Upper plate of a two-blade drone rotor with freely swinging blades. Heights are from the arm's top, on the rotor axis.

- Below it is the hub: a plate with its top at 4.5 mm, two blade posts 2.6 mm across at 6 mm either side of the axis, ending at 8.9 mm, and a central boss 3.4 mm across ending at 7 mm, with a pilot for a 1.4 mm tapping screw (head 2.7 x 1.15 mm).
- Each blade's eye is 5.8 mm across and 3.0 mm thick. It must swing freely, but not flap.
- At 9,300 rpm each blade pulls outward on its post with about 12 N.
- The blades may hit furniture.
- Four per aircraft makes 800,000 a year.

Left alone, each post would be a cantilever with 12 N on it. The cap gives it a second support: the posts pass into 2.66 mm holes, and the pull is shared between two plates.

It is a rounded bar of 18.8 x 6.8 mm and 1.3 mm thick, moulded in ABS. A short boss underneath lands on the hub's centre at 7 mm, while the plate's underside is at 7.7 mm. That leaves 3.2 mm between the plates for a 3.0 mm eye, so the screw can be driven tight without pinching the blades.

The screw's head sits in a 1 mm counterbore with another 1 mm of plastic under it. Shallow rings round the post ends and a 0.35 mm rounded rim finish the top.

The part in CadQuery (millimetres):

```python
"""Hub cap."""

import math
import cadquery as cq

DRAFT = 1.0
SCREW_HOLE = 1.6
HEAD_HOLE = 3.3
WELL_D = 5.4
HUB_LONG = 18.8
HUB_WIDE = 6.8
HUB_CAP_Z = 7.7
HUB_TOP = 9
HUB_POST_Z = 7
HUB_SEAT_Z = 8
BLADE_PIVOT = 6
BLADE_POST_D = 2.6

peg_r = (WELL_D - 0.3) / 2
peg_h = HUB_CAP_Z - HUB_POST_Z
peg = cq.Solid.makeCone(
    peg_r,
    peg_r - peg_h * math.tan(math.radians(DRAFT)),
    peg_h,
    cq.Vector(0, 0, HUB_CAP_Z),
    cq.Vector(0, 0, -1),
)

cap = (
    cq.Workplane("XY", origin=(0, 0, HUB_CAP_Z))
    .slot2D(HUB_LONG, HUB_WIDE)
    .extrude(HUB_TOP - HUB_CAP_Z)
    .faces(">Z")
    .edges()
    .fillet(0.35)
    .union(cq.Workplane(obj=peg))
)
cap = (
    cap.faces(">Z")
    .workplane(origin=(0, 0, HUB_TOP))
    .cboreHole(SCREW_HOLE, HEAD_HOLE, HUB_TOP - HUB_SEAT_Z)
)
cap = (
    cap.faces(">Z")
    .workplane(origin=(0, 0, HUB_TOP))
    .pushPoints([(-BLADE_PIVOT, 0), (BLADE_PIVOT, 0)])
    .cboreHole(BLADE_POST_D + 0.06, BLADE_POST_D + 0.7, 0.35)
)

result = cap
```
